A soft lining is wanted between the shin bone and the front flap of a laced prosthetic socket. It must not close the flap's openings, which air the skin.

Datum: the socket's axis, z = 0 at the flap's screws.

- Flap: inner radius 52, top at z = 115.5. Half angle in degrees at height z: 44.7 at 6, 41 at 12, 38.5 at 20, 36 at 39, 32 at 58, 27.5 at 75, 24.3 at 88, 23.3 at 102, 23 at the top.
- Its openings: diamonds 11 wide and 16.5 high before their corners are rounded by 1.8, in nine rows from z = 9, 11.75 apart. They stand 18 degrees apart, every second row (from z = 20.75) shifted by 9, and are trimmed 4 mm inside the flap's edge. None is centred within 11.5 mm of the points z = 25 and 105.5 on the midline. At these points the flap has solid pads for two lace dials, 18.5 in radius, which close whatever part of an opening they cover.
- Cradle: its rim ends at z = 6.5.
- Limb: its front lies 47.2 from the axis from z = 41 to 76, and 48.1 at the flap's top. Below, it rounds off: 46.5 at z = 21, 42.5 at z = 8.

Sweat, daily wear, and a replacement now and then; 100 a year for new legs.

From z = 41 to 76 the gap between flap and limb is 52 - 47.2 = 4.8 mm. Foam of 6 mm fills it and is squeezed by 1.2, enough to grip without lacing hard. At the flap's top the gap is 52 - 48.1 = 3.9 mm and the squeeze 2.1. Below about z = 18 the limb rounds off, and the foam doesn't reach it.

I cut it flat from self-adhesive EVA sheet, bend it to the flap's curve and stick it in. That takes no tool, and a worn liner can be peeled off and replaced.

Its openings repeat the flap's pattern, so that air passes straight through. Only those near the two dials end wholly or partly blind on the pads, where the flap itself is closed. The side edges stay 0.8 mm inside the flap's, to keep the foam from standing out and being rubbed off. The top ends level with the flap.

Below, it starts at z = 9, which leaves 2.5 mm to the cradle's rim. That edge runs through the middle of the first row of diamonds, so it is notched.

The model, in FreeCAD:

```python
"""Front liner."""

import FreeCAD as App
import Part
from FreeCAD import Vector
from math import cos, degrees, hypot, radians, sin, tan

CRADLE_R = 52
FOAM_T = 6
FLAP_BORDER = 4
FLAP_HALF_ANGLE = 44.7
FLAP_TOP = 115.5
EAR_R = 4.5
WIDE_EDGE = [(6, FLAP_HALF_ANGLE), (12, 41), (20, 38.5), (39, 36), (58, 32), (75, 27.5), (88, 24.3), (102, 23.3), (FLAP_TOP, 23)]  # height, half angle
LATTICE_ROWS, LATTICE_FIRST, LATTICE_RISE, LATTICE_ANGLE = 9, 9, 11.75, 18
DIAMOND_W, DIAMOND_H, DIAMOND_R = 11, 16.5, 1.8  # on the inside
LATTICE_SPAN = (3, FLAP_TOP - 4)
LINER_INSET = 0.8
LINER_BOTTOM = LATTICE_FIRST  # from where its flap comes in to the limb
DIAL_Z = {"lower": 25, "upper": 105.5}
DIAL_SOLID_R = 11.5


def between(table, at):
    """The value of a table of (place, value) at that place."""
    k = min(max(sum(row[0] <= at for row in table) - 1, 0), len(table) - 2)
    (a, u), (b, v) = table[k], table[k + 1]
    return u + (v - u) * min(max((at - a) / (b - a), 0), 1)


def polar(r, angle, z=0.0):
    return Vector(r * cos(radians(angle)), r * sin(radians(angle)), z)


def radial(r, angle, z):
    """A placement that faces outward from the shin's axis; its y points up."""
    turn = App.Rotation(polar(1, angle + 90), Vector(0, 0, 1), polar(1, angle), "ZXY")
    return App.Placement(polar(r, angle, z), turn)


def flap_edge(z, side, inset=0.0):
    """The angle of a flap's edge at a height; side is 1 or -1."""
    return side * (between(WIDE_EDGE, z) - degrees(inset / CRADLE_R))


def flap_outline(inset, bottom, top):
    """A flap's outline as a solid whose flanks point at the axis."""
    heights = [bottom, *(z for z, _ in WIDE_EDGE[1:-1] if z > bottom + 2), top]
    sections = []
    for x in (25, 65):
        left, right = ([Vector(x, x * tan(radians(flap_edge(z, side, inset))), z) for z in heights] for side in (-1, 1))
        sections.append(Part.makePolygon(left + right[::-1] + left[:1]))
    return Part.makeLoft(sections, True, True)


def clip(polygon, a, b):
    """The part of a convex polygon that lies left of the line from a to b."""
    side = [(b[0] - a[0]) * (y - a[1]) - (b[1] - a[1]) * (x - a[0]) for x, y in polygon]
    kept = []
    for p, q, u, v in zip(polygon, polygon[1:] + polygon[:1], side, side[1:] + side[:1]):
        kept += [p] * (u >= 0) + [tuple(s + (t - s) * u / (u - v) for s, t in zip(p, q))] if u * v < 0 else [p] * (u >= 0)
    return [p for p, q in zip(kept, kept[1:] + kept[:1]) if hypot(p[0] - q[0], p[1] - q[1]) > 0.6]


def diamonds():
    """The openings of a flap: (angle, height, corners). The corners, in mm about that place on the inner face, are the centres of the rounds."""
    shrink = 1 - DIAMOND_R * hypot(DIAMOND_W, DIAMOND_H) / (DIAMOND_W * DIAMOND_H / 2)
    w, h = shrink * DIAMOND_W / 2, shrink * DIAMOND_H / 2
    scale = radians(CRADLE_R)
    found = []
    for row in range(LATTICE_ROWS):
        z = LATTICE_FIRST + row * LATTICE_RISE
        for column in range(-3, 4):
            angle = (column + row % 2 / 2) * LATTICE_ANGLE
            if any(hypot(angle * scale, z - level) < DIAL_SOLID_R for level in DIAL_Z.values()):
                continue
            floor = LATTICE_SPAN[0] + (EAR_R / 2 if column == row == 0 else 0)
            corners = [(0, -h), (w, 0), (0, h), (-w, 0)]
            corners = clip(corners, (0, floor + DIAMOND_R - z), (1, floor + DIAMOND_R - z))
            corners = clip(corners, (1, LATTICE_SPAN[1] - DIAMOND_R - z), (0, LATTICE_SPAN[1] - DIAMOND_R - z))
            for side in (1, -1):
                ends = [((flap_edge(z + dz, side, FLAP_BORDER + DIAMOND_R) - angle) * scale, dz) for dz in (-side * h, side * h)]
                corners = clip(corners, *ends)
            area = sum(p[0] * q[1] - p[1] * q[0] for p, q in zip(corners, corners[1:] + corners[:1])) / 2
            if area > 3:
                found.append((angle, z, corners))
    return found


def liner():
    """Foam that is cut flat with the flap's openings and stuck to its inside."""
    outside, bottom = CRADLE_R, LINER_BOTTOM
    openings = []
    for angle, z, corners in diamonds():
        sections = []
        for r in (outside - FOAM_T - 1, outside + 1):
            points = [Vector(u * r / outside, v, 0) for u, v in corners]
            polygon = Part.Face(Part.makePolygon(points + points[:1]))
            rounded = polygon.makeOffset2D(DIAMOND_R).Wires[0]
            sections.append(rounded.transformed(radial(r, angle, z).toMatrix()))
        openings.append(Part.makeLoft(sections, True, True))
    base = Vector(0, 0, bottom)
    foam = Part.makeCylinder(outside, FLAP_TOP, base).cut(Part.makeCylinder(outside - FOAM_T, FLAP_TOP, base))
    foam.rotate(Vector(0, 0, 0), Vector(0, 0, 1), 180)  # the seam lies away from the flap
    foam = foam.common(flap_outline(LINER_INSET, bottom, FLAP_TOP))
    return foam.cut(openings)


result = liner()
Part.show(result)
```
